A robot's wrist swings on a shaft that stays fixed in the forearm's nose. Measured from mid-length, the nose has a 45.065 mm bore reaching 51 mm to each side and an M10 threaded hole from below at the middle; outside it on each side come a loose ring, 45.1 in the bore, and a taper roller bearing with a 45 mm bore, from 62.5 to 82.5, and the caps beyond leave room up to 89. One bearing may load the shaft with 4 kN in an emergency stop, the shaft must go in from one side with the wrist already in place, and 200 a year are needed.

The bearings settle the diameter, not the load. At 4 kN, 21.5 mm outside the nose, the bending moment is 86 N m. A tube of 45 by 24 has a section modulus of 8220 mm³, so it sees about 10 MPa. I therefore start from hollow bar, which leaves out 28 % of a solid shaft's weight at the far end of the arm.

The outside is one diameter, 45.025, ground from end to end. It grips the bearings' inner rings and still slides through the nose with 0.04 of play, so no shoulder stops it from going in from one side. It is 163 long and ends 1 mm inside each bearing's outer face, with a 1 mm chamfer to lead the rings on.

A flat, 16 wide and 1.5 deep at mid-length, takes the point of an M10 set screw. It stops the shaft from turning or creeping, and a burr raised there cannot spoil the ground surface. I choose 42CrMo4 so that the seats bear repeated fitting.

The part in OpenSCAD (millimetres):

```openscad
// Wrist shaft. It lies along Z, with its mid-length at z = 0; -Y is down, where the set screw comes from.

$fn = 96;
eps = 0.01;

GRIP = 0.025;
HUB_BEARING_BORE = 45;  // tapered roller bearing 32009
WRIST_CAP_SPIGOT = 3;
CHEEK_FACE = 86;

SHIM_THICKNESS = 0.5;  // picked in steps of 0.05 to set the wrist's bearings, whose cups slide
WRIST_BEARING_END = CHEEK_FACE - WRIST_CAP_SPIGOT - SHIM_THICKNESS;
SHAFT_HALF = WRIST_BEARING_END - 1;
SHAFT_BORE = 24;
SHAFT_FLAT = 21;
SHAFT_FLAT_WIDTH = 16;
SHAFT_CHAMFER = 1;

function journal(d) = (d + GRIP) / 2;

// A turned bar along Z, centred, with both ends chamfered.
module chamfered_bar(r, half, chamfer) {
    rotate_extrude()
        polygon([
            [0, -half],
            [r - chamfer, -half],
            [r, -half + chamfer],
            [r, half - chamfer],
            [r - chamfer, half],
            [0, half]
        ]);
}

difference() {
    chamfered_bar(journal(HUB_BEARING_BORE), SHAFT_HALF, SHAFT_CHAMFER);

    // bore
    cylinder(d = SHAFT_BORE, h = 2 * (SHAFT_HALF + eps), center = true);

    // flat for the set screw
    translate([-HUB_BEARING_BORE / 2, -SHAFT_FLAT - 5, -SHAFT_FLAT_WIDTH / 2])
        cube([HUB_BEARING_BORE, 5, SHAFT_FLAT_WIDTH]);
}
```
